- A hydraulic cylinder that pushes a forklift's mast forward hangs between two fixed steel ribs and must swivel slightly. This part is its pivot, one on each side.
- From the cylinder's centreline outward: the cylinder's collar ends at 52.5 and has a blind 20 mm hole, 14 deep. The rib runs from 54.5 to 69.5, with a 20 mm hole on the same axis.
- The rib has two M8 threads, 20 either side of that axis.
- The cylinder is put between the ribs first. There is no room to spread them.
- Load: 50 mm bore at 180 bar gives 35 kN, half of it on each side, in both directions of travel but less on the return.
- It must come out from outside the ribs when the cylinder is repaired.
- Number: 400 a year.

Since the ribs can't be spread, the pivot has to enter from outside, through the rib and into the collar. That makes it a headed pin, turned in one piece.

The shank is 19.95 mm in diameter and 30.5 mm long. It enters the collar by 13.5 mm and stops 0.5 mm short of the hole's floor, so the flange always seats on the rib first.

Each pin takes 17.7 kN. From the rib's face to the middle of its seat in the collar is 8.75 mm, so it bends with 155 N m, about 200 MPa, and shears with 57 MPa. Quenched and tempered 42CrMo4 carries that with ample reserve.

The flange is 60 mm across and 8 mm thick, with two 9 mm holes for the M8 screws. They only keep the pin in place; the rib's bore takes the load.

The part in CadQuery (millimetres):

```python
"""Trunnion pin. Its flange seats on the rib at z = 0, which is 69.5 from the cylinder's centreline; z points outward."""

import cadquery as cq

CLEAR = {3: 3.4, 4: 4.5, 5: 5.5, 6: 6.6, 8: 9, 10: 11, 12: 13.5, 16: 17.5}
RIB_T = 15
TRUNNION_D, TRUNNION_DEPTH, TRUNNION_FLANGE_T, TRUNNION_SCREWS = 20, 14, 8, [(-20, 0), (20, 0)]
REACHER_COLLAR = 105
TRUNNION_RIB_X = REACHER_COLLAR / 2 + 2 + RIB_T / 2


def turned(profile):
    """A profile of (diameter, z) corners, revolved about z."""
    return (
        cq.Workplane("XZ")
        .polyline([(d / 2, z) for d, z in profile])
        .close()
        .revolve(360, (0, 0, 0), (0, 1, 0))
    )


def make_trunnion_pin():
    d, tip = TRUNNION_D - 0.05, REACHER_COLLAR / 2 - TRUNNION_DEPTH + 0.5 - TRUNNION_RIB_X - RIB_T / 2
    pin = turned([(0, tip), (d - 2, tip), (d, tip + 1), (d, 0), (59, 0), (60, 0.5), (60, TRUNNION_FLANGE_T - 0.5), (59, TRUNNION_FLANGE_T), (0, TRUNNION_FLANGE_T)])
    holes = cq.Workplane("XY").pushPoints(TRUNNION_SCREWS).circle(CLEAR[8] / 2).extrude(TRUNNION_FLANGE_T)
    return pin.cut(holes)


result = make_trunnion_pin()
```
